Under the dome of a spraying drone, a small deck holds the radio receiver and the foot of the compass mast. Datum: the hub's centre line, +y to the rear.

- It rests on four M3 posts at (±69, ±40).
- Three M3 mast posts, 70 mm tall, stand on a 32 mm radius, the first at +y and the others 120° apart. They carry a 40 g satellite receiver with compass.
- The radio receiver, 46 x 26 mm and 17 g, is taped down, centred at (0, −29).
- Leads from both receivers must pass down through the deck on the left and right, about 50 mm from the centre.
- The dome leaves a circle of 95 mm radius.
- Nothing magnetic may be used near the compass. 200 a year.

The load is only a few dozen grams, so the deck is shaped by its posts and leads. A 2 mm sheet of phenolic laminate is stiff enough for the mast's foot, and it is neither magnetic nor conductive.

The plate is 150 x 92 mm. Its 6 mm corners are centred on the four posts, which puts the farthest point √(69² + 40²) + 6 = 86 mm from the centre, inside the dome's circle.

Two windows of 22 x 56 mm, 50 mm left and right of the centre, take the leads. They are long enough for a lead to drop through beside either receiver, and they leave a 78 mm wide middle for the mast and the radio. Their corners are rounded to 6 mm in plan, but that does not spare a lead, which rubs on the upper and lower edges of the cut. Left sharp, these would chafe its insulation, so around the windows and the outline they are broken by 0.3 mm on both faces, by hand after cutting, before any lead goes in.

All seven screw holes are 3.4 mm. Outline, windows and holes are cut in one set-up from one side.

The part in build123d (millimetres):

```python
"""Avionics deck."""

import math
from build123d import *

CLEAR = {3: 3.4, 4: 4.5}
DECK_POSTS = [(x, y) for x in (-69, 69) for y in (-40, 40)]
DECK_T = 2
DECK_SIZE = (150, 92)
DECK_WINDOW = (22, 56)
DECK_WINDOW_X = 50
MAST_R = 32
EDGE_BREAK = 0.3  # on cut edges that a lead or a hand meets


def polar(radius, angle):
    return radius * math.cos(math.radians(angle)), radius * math.sin(math.radians(angle))


def ring_of(radius, count, start=0):
    return [polar(radius, start + 360 * k / count) for k in range(count)]


MAST_POSTS = ring_of(MAST_R, 3, 90)

with BuildPart() as deck:
    with BuildSketch():
        RectangleRounded(*DECK_SIZE, 6)
        with Locations((-DECK_WINDOW_X, 0), (DECK_WINDOW_X, 0)):
            RectangleRounded(*DECK_WINDOW, 6, mode=Mode.SUBTRACT)
    extrude(amount=DECK_T)
    for end in (0, -1):  # windows and outline, on the lower and the upper face
        chamfer(deck.faces().sort_by(Axis.Z)[end].edges(), EDGE_BREAK)
    with Locations(*DECK_POSTS, *MAST_POSTS):
        Hole(CLEAR[3] / 2)

result = deck.part
```
